- First pinion of five small gearboxes in a cleaning robot: two for wheels, two for mops, one for the roller brush.
- Datum: the motor's mounting face, z along the shaft.
- Shaft: plain steel, Ø2.3, no flat, ending at z 12. The motor's boss ends at z 2, and nothing may rub on it.
- Mate: nylon gear, module 0.5, 44 teeth, 20°, profile shift −0.3, at 14 mm centre distance, teeth from z 3.5 to 7.5.
- Ratio: 12 to 44.
- Screw heads stand 8 mm from the axis, Ø5.
- Torque: 23 mN m at a jammed roller, the worst case.
- Speed: up to 12,000 rpm, lightly greased.
- Quiet running matters.
- 1,500,000 a year.

At 1.5 million a year, one moulded pinion for all five gearboxes is the cheap answer. Acetal runs quietly and wears little against the nylon gear.

Twelve teeth at 20° are undercut unless the profile is shifted by (17 − 12)/17 = 0.29. I take 0.3, which matches the mate's −0.3 and keeps the 14 mm centre distance.

The teeth run from z 2.6 to 8. They overlap the mate at both ends and leave 0.6 mm to the motor's boss. A jam puts 23/3 = 7.7 N on a tooth, or 7.7/(4 × 0.5 × 0.3) = 13 MPa.

The shaft has no flat, so the fit must drive. The bore is 2.24 mm, 0.06 mm under the shaft. Even if only 10 MPa of pressure remains after creep, it holds 10 × 39 mm² × 0.2 × 1.15 mm = 90 N mm, about four times the jam torque.

CAD program (CadQuery, mm):

```python
"""Motor pinion."""

import math
import cadquery as cq

PINION, SHIFT, BACKLASH = 12, 0.3, 0.12
STAGES = [(0.5, 44), (0.7, 48), (0.8, 48)]  # module, teeth of the wheel
MOTOR_SHAFT = 2.3


def polar(r, angle):
    return r * math.cos(math.radians(angle)), r * math.sin(math.radians(angle))


def teeth(module, count, shift=0.0, phase=0.0):
    """A 20 degree involute gear; phase, in pitches, is where the first tooth stands."""
    pitch, pressure = module * count / 2, math.radians(20)
    base, tip, root = pitch * math.cos(pressure), pitch + module * (1 + shift), pitch - module * (1.25 - shift)
    involute = lambda a: math.tan(a) - a
    thick = module * (math.pi / 2 + 2 * shift * math.tan(pressure)) - BACKLASH / 2
    half = lambda r: math.degrees(thick / (2 * pitch) + involute(pressure) - involute(math.acos(min(base / r, 1))))
    radii = (base, (base + tip) / 2, tip)
    outline = cq.Workplane("XY")
    for k in range(count):
        mid = (k + phase) * 360 / count
        rise, fall = [[polar(r, mid + side * half(r)) for r in radii] for side in (-1, 1)]
        start = polar(root, mid - half(base))
        outline = outline.lineTo(*start) if k else outline.moveTo(*start)
        outline = (
            outline.lineTo(*rise[0])
            .threePointArc(rise[1], rise[2])
            .lineTo(*fall[2])
            .threePointArc(fall[1], fall[0])
            .lineTo(*polar(root, mid + half(base)))
        )
    return outline.close()


pinion = (
    teeth(STAGES[0][0], PINION, SHIFT)
    .moveTo(0, 0)
    .circle((MOTOR_SHAFT - 0.06) / 2)
    .extrude(8 - 2.6)
    .translate((0, 0, 2.6))
)

result = pinion
```
